A curved drip shield turns round a wet mop. A small gearmotor moves it through a toothed ring; this is the pinion between them.

- Motor shaft: 3 mm, with a flat leaving 2.5 mm, 8.2 mm long from the motor's face (datum).
- Ring: 84 teeth, module 0.6, no profile shift, 34.8 mm away, lying 5.8 to 8.3 mm from the face.
- Ring's flange: behind the teeth, 4.5 to 5.8 mm from the face. It reaches 27.2 mm from the ring's axis, and passes the pinion as the shield opens.
- Screw heads stand up to 3.3 mm from the face, 4.5 mm to either side of the shaft; a fixed cover lies at 8.5 mm.
- The shield turns 135° and back, with up to 0.5 N m at the ring.
- Spray and dirty water reach the gear.
- No pressing force may go through the gearmotor.
- 200,000 needed a year.

Water decides the material: plain sintered steel would rust here, so the powder is stainless. The ring and the centre distance give 32 teeth.

At the ring's 0.5 N m the pinion carries 0.5 x 32 / 84 = 0.19 N m, or 20 N at its teeth. The toothed part is only 2.1 mm wide, from 6.1 to 8.2 mm, and stays 0.3 mm clear of the cover on one side and of the ring's flange on the other. The tooth stress is still only about 45 MPa.

A 6 mm hub, 2.5 mm long, reaches back toward the motor. It lengthens the bore to 4.6 mm, for a firmer hold on the shaft, and it keeps the wide toothed disc well clear of the screw heads.

The D-shaped bore has 0.03 mm of slip and is held with retaining compound, so nothing is pressed on. Its mouth is chamfered on the motor's side. If the chamfer ran out to nothing at the bore, the punch that presses it would have a knife edge, which soon chips. So it runs from 3.9 mm across at the mouth to 3.3 mm across at 0.3 mm deep, and ends there in a flat about 0.13 mm wide round the bore. Both steps are pressed along the axis in one die.

CAD program (CadQuery, mm):

```python
"""Shield pinion. z = 0 is the hub's end, 3.6 mm from the motor's face, and z runs away from the motor."""

import math
import cadquery as cq

SLIP = 0.03  # a sintered hub slides onto its gearmotor's flat and is held with retaining compound, so that no press force goes through the gears
LEAD_IN = 0.3  # at the bore's mouth
PINION_MODULE = 0.6
SHIELD_PINION_TEETH = 32


def polar(r, angle):
    return r * math.cos(math.radians(angle)), r * math.sin(math.radians(angle))


def d_bore(d, flat):
    x = flat - d / 2
    y = math.sqrt((d / 2) ** 2 - x**2)
    return cq.Workplane("XY").moveTo(x, y).threePointArc((-d / 2, 0), (x, -y)).close()


def teeth(module, count, z, shift=0.0):
    """A spur gear of 20 degrees, with a tooth on +x; the teeth are thinned by 0.1 module for backlash."""
    pitch, alpha = module * count / 2, math.radians(20)
    base, tip, root = pitch * math.cos(alpha), pitch + module * (1 + shift), pitch - module * (1.25 - shift)
    middle = (root + tip) / 2 + 0.1 * module

    def involute(r):
        a = math.acos(min(1, base / r))
        return math.tan(a) - a

    def half(r):
        return math.degrees((math.pi / 2 + 2 * shift * math.tan(alpha) - 0.1) / count + involute(pitch) - involute(r))

    profile = cq.Workplane("XY", origin=(0, 0, z)).moveTo(*polar(root, -half(root)))
    for k in range(count):
        a = 360 * k / count
        if k:
            profile = profile.lineTo(*polar(root, a - half(root)))
        profile = (
            profile.threePointArc(polar(middle, a - half(middle)), polar(tip, a - half(tip)))
            .lineTo(*polar(tip, a + half(tip)))
            .threePointArc(polar(middle, a + half(middle)), polar(root, a + half(root)))
        )
    return profile.close()


N20_BORE = d_bore(3 + SLIP, 2.5 + SLIP)
SINTERED_MOUTH = 3.9  # the lead-in ends in a flat, which spares the punch

mouth = cq.Solid.makeCone(SINTERED_MOUTH / 2, SINTERED_MOUTH / 2 - LEAD_IN, LEAD_IN)

pinion = (
    teeth(PINION_MODULE, SHIELD_PINION_TEETH, 2.5)
    .extrude(4.6 - 2.5)
    .union(cq.Workplane("XY").circle(6 / 2).extrude(2.5))
    .cut(N20_BORE.extrude(5))
    .cut(cq.Workplane(obj=mouth))
)

result = pinion
```
